- One of two runners inside a trolley on which stacks of can trays are pushed in from the handle end.
- The trays are 400 wide, centred on the trolley. The runners' middles are 185 mm either side of centre.
- Hands must get under the trays: at least 80 mm above the floor.
- The floor is 1.5 mm sheet, held at the trolley's ends by cross members 1615 apart inside.
- The runner's full length is 1640, centred between them. The first 50 mm at the handle end belongs to a separate nose that plugs into the runner.
- Load: 60 kg of trays shared by both runners, so 300 N each.
- Indoors; trays slide on it daily. 200 a year.

The thin floor cannot carry stacks over 1.6 m, so the runner has to act as a beam as well as a slide. S235 hollow section, 60 x 90 x 2, stood on edge and welded to the floor, does both.

Its 90 mm height gives the hand room under the trays. The trays overlap its 60 mm top by 45 mm on each side, so they stay on if pushed in askew.

As a beam it is lightly loaded: 300 x 1615 / 8 / 15,000 mm³ is about 4 MPa, with about 0.1 mm of sag.

It is sawn to 1590 mm, which leaves 50 for the nose, and the open end takes the nose's plug. The far end overlaps its cross member. The handle end stops 37.5 mm short of the other, so there the floor sheet and the nose carry the load across.

The model, in FreeCAD:

```python
"""Stack rail. It lies along z from its handle end at z = 0, with its 90 mm height along y and the origin in the middle of the section."""

import FreeCAD as App
import Part
from FreeCAD import Vector


STACK_RAIL = (60, 90, 2)
RUNNER = 1640
NOSE = 50


def oblong(u, v, corner, length):
    box = Part.makeBox(u, v, length, Vector(-u / 2, -v / 2, 0))
    upright = [e for e in box.Edges if abs(e.CenterOfMass.z - length / 2) < 0.001]
    return box.makeFillet(corner, upright)


def box_section(u, v, wall, length):
    return oblong(u, v, 1.5 * wall, length).cut(oblong(u - 2 * wall, v - 2 * wall, wall / 2, length))


section = STACK_RAIL
length = RUNNER - NOSE

tube = box_section(*section, length)

result = tube
Part.show(result)
```
